The print head of a chocolate printer carries a motor, a small circuit board and a heated syringe holder. This part hides and protects them at the front and both sides.

Datum: the nozzle's axis, y to the rear, heights from the drive belt's middle.

- The contents are 53 mm wide and reach from y = −28 to 40 and from z = −52 to 49.5. Their front corners are rounded to at least 7.5 mm.
- The syringe's mount is also a touch sensor. The cover must not touch it, so leave 0.5 mm at the sides.
- Bearing blocks wider than the head start at y = 40.
- A flat top, 1.5 mm thick and 54 mm wide with front corners of 7.5 mm, is joined in for good between z = 49.5 and 51. It carries the fixing screws.
- The whole cover lifts off upward for service.
- Splashes of chocolate, wiped with a damp cloth. 400 a year, premium look, no dies.

A U of sheet, open at the rear and below, lifts off over everything inside it. It is aluminium 5052, 1.5 mm thick, laser-cut, formed over a mandrel and anodised after the top is welded in, so no bare seam remains.

Outside it is 57 mm wide and 70 mm deep. Inside that gives 54 mm, or 0.5 mm on each side of the touch-sensing mount. The front corners have a 9 mm outer radius and 7.5 mm inside, which fits the top's corners and leaves no edge where chocolate collects.

It is 103 mm high, from z = −52, level with the bottom of the contents, to z = 51, flush with the top. The sides end at y = 40, where the bearing blocks begin. They have no holes, because the top takes the screws; the visible faces stay plain and easy to wipe.

CAD program (CadQuery, mm):

```python
"""Head cover."""

import cadquery as cq

THIN = 1.5
BUSH_CENTRE = 11
X_ROD_Y = 127
NOZZLE_Y = 76
HEAD_W, HEAD_FRONT, HEAD_BOTTOM, HEAD_TOP, HEAD_R = 57, -30, -52, 51, 9
HEAD_BACK = X_ROD_Y - BUSH_CENTRE - NOZZLE_Y

depth = HEAD_BACK - HEAD_FRONT
height = HEAD_TOP - HEAD_BOTTOM

inside = (
    cq.Workplane("XY", origin=(0, HEAD_FRONT + THIN, HEAD_BOTTOM))
    .box(HEAD_W - 2 * THIN, depth - THIN, height, centered=(True, False, False))
    .edges("|Z and <Y")
    .fillet(HEAD_R - THIN)
)

cover = (
    cq.Workplane("XY", origin=(0, HEAD_FRONT, HEAD_BOTTOM))
    .box(HEAD_W, depth, height, centered=(True, False, False))
    .edges("|Z and <Y")
    .fillet(HEAD_R)
    .cut(inside)
)

result = cover
```
